A gear is wanted for the middle of a servo's train. It spins freely on a 1.4 mm brass shaft that itself turns slowly with the output. Zero height is the underside of its wheel.

Both mates are on one parallel axis, 6.0 mm away. The driver has 10 teeth, module 0.231, shifted outward 0.4 module, 2.93 over the tips, and spans -0.3 to 1.58; the reduction is 4.2:1. The driven wheel has 29 teeth, module 0.316, 9.56 over the tips, and lies from 1.6 to 3.7; the reduction there is 29:9. Pressure angle is 25 degrees.

Stall puts 13 N on the driven teeth. When someone seats a horn, 50 N comes down from the output gear, whose face is at 4.0 and whose bore is 1.73 wide at the mouth, and goes into a boss at -0.02. The room is 10.4 mm wide.

Two loads decide the material: 13 N at the teeth and 50 N straight through the gear. Glass-filled nylon takes both.

At the pinion's roots, 13 / (0.316 x 2.1 x 0.3) is about 65 MPa with a form factor of 0.3, against some 105 for the moist material. The push lands on the ring between the 1.73 mouth and the 2.34 root circle, about 1.95 mm², so at most 26 MPa.

The modules are those that fill the 6 mm centres with 52 and 38 teeth. They leave 0.45 of rim between the 9-tooth pinion and the bore. The 42-tooth wheel is 9.96 over the tips, 0.2 clear of each long wall, and 1.3 thick. Overall height is 3.98, so 0.02 stays open at the top.

It is moulded in one shot with the gate on the axis, and the bore is reamed to 1.43.

The model, in build123d:

```python
"""Second gear."""

from math import acos, atan, cos, pi, radians, sin, tan
from build123d import *

TOP_SEAM = 16.5
LEAD_IN = 0.15
WELL_H = 0.8
DECK_TOP = TOP_SEAM - WELL_H
MOTOR_CENTRES, GEAR_CENTRES = 5.55, 6  # from the pin to the motor and to the output
STAGES = [(0.3, 7, 32, 1, 0.4, 2.85, 9.32, 0.095),
          (2 * GEAR_CENTRES / 52, 10, 42, 1.3, 0.4, 2.93, 9.96, 0.05),
          (2 * GEAR_CENTRES / 38, 9, 29, 2.1, 0.35, 3.65, 9.56, 0.05),
          (0.4, 7, 23, 4.5, 0.2, 3.72, 9.76, 0.06)]
PRESSURE_ANGLE = 25
BACKLASH = [0.06, 0.04, 0.04, 0.04]  # stage by stage; with the running play the output has 2 deg of free play
PINION_THINNING = 0.025  # in modules; the rest of the backlash comes off the wheel's teeth
RUN_PLAY = 0.03  # on the diameter; the bores of gears, deck and cover are cored small and reamed
WHEEL_GAP = 0.3
THRUST_GAP = 0.02
SPIGOT_D, SPIGOT_H = 2, 0.2  # the third gear's thrust face
WHEEL_Z = [DECK_TOP + WHEEL_GAP + sum(stage[3] + WHEEL_GAP for stage in STAGES[:k]) for k in range(4)]
WHEEL_TOP = WHEEL_Z[3] + STAGES[3][3]
POT_SHAFT_D = 1.4
UP = (Align.CENTER, Align.CENTER, Align.MIN)


def polar(radius, angle):
    return radius * cos(angle), radius * sin(angle)


def involute(angle):
    return tan(angle) - angle


def gear_outline(module, teeth, shift, tip, root, gap_at, thinning):
    """Involute teeth with fully rounded roots, between the radii root and tip; one gap points to the angle gap_at; thinning is in modules."""
    alpha = radians(PRESSURE_ANGLE)
    base = module * teeth / 2 * cos(alpha)
    gap = (pi / 2 - 2 * shift * tan(alpha) + thinning) / teeth - involute(alpha)
    first, last = 0, tan(acos(base / (tip + 0.1 * module)))
    for _ in range(60):  # the roll angle at which the root's arc runs into the flank without a notch
        first = max(0, root / base - tan(pi / 4 - (gap + first) / 2))
    rolls = [first + (last - first) * (k / 5) ** 0.7 for k in range(6)]
    flank = [polar(base / cos(atan(roll)), gap + roll - atan(roll)) for roll in rolls]
    other = [(x, -y) for x, y in flank]
    with BuildSketch() as space:
        with BuildLine():
            Spline(flank)
            Polyline(flank[-1], (tip + module, 0), other[-1])
            Spline(other)
            ThreePointArc(other[0], (root, 0), flank[0])
        make_face()
    with BuildSketch() as outline:
        Circle(tip)
        with PolarLocations(0, teeth, gap_at):
            add(space.sketch, mode=Mode.SUBTRACT)
    return outline.sketch


def wheel_outline(stage, toward):
    """The wheel of a stage, with a gap toward its pinion; its shift makes the pair fit their centres."""
    module, mate_teeth, teeth, _, mate_shift, mate_d, tip_d, clearance = STAGES[stage]
    alpha, both, centres = radians(PRESSURE_ANGLE), mate_teeth + teeth, GEAR_CENTRES if stage else MOTOR_CENTRES
    working = acos(module * both / 2 * cos(alpha) / centres)
    shift = (involute(working) - involute(alpha)) * both / (2 * tan(alpha)) - mate_shift
    return gear_outline(module, teeth, shift, tip_d / 2, centres - mate_d / 2 - clearance, toward, BACKLASH[stage] / module - PINION_THINNING)


def pinion_outline(stage, toward):
    """The pinion of a stage, with a tooth toward its wheel."""
    module, teeth, _, _, shift, tip_d, mate_d, clearance = STAGES[stage]
    centres = GEAR_CENTRES if stage else MOTOR_CENTRES
    return gear_outline(module, teeth, shift, tip_d / 2, centres - mate_d / 2 - clearance, toward + 180 / teeth, PINION_THINNING)


def lead_in(d, size=LEAD_IN):
    """The cone that chamfers a hole's mouth at z = 0; the hole runs toward +z."""
    with BuildPart() as cone:
        Cone(d / 2 + size, d / 2, size, align=UP)
    return cone.part


stage = 1
wheel_toward = 180
pinion_toward = 180
shaft_d = POT_SHAFT_D

last = stage == 2
face, height = STAGES[stage][3], (WHEEL_TOP if last else WHEEL_Z[stage + 2] - THRUST_GAP) - WHEEL_Z[stage]
with BuildPart() as gear:
    with BuildSketch():
        add(wheel_outline(stage, wheel_toward))
    extrude(amount=face)
    with BuildSketch():
        add(pinion_outline(stage + 1, pinion_toward))
    extrude(amount=height)
    if last:
        Cylinder(SPIGOT_D / 2, height + SPIGOT_H, align=UP)
    Cylinder((shaft_d + RUN_PLAY) / 2, height + SPIGOT_H, align=UP, mode=Mode.SUBTRACT)
    add(lead_in(shaft_d + RUN_PLAY), mode=Mode.SUBTRACT)

result = gear.part
```
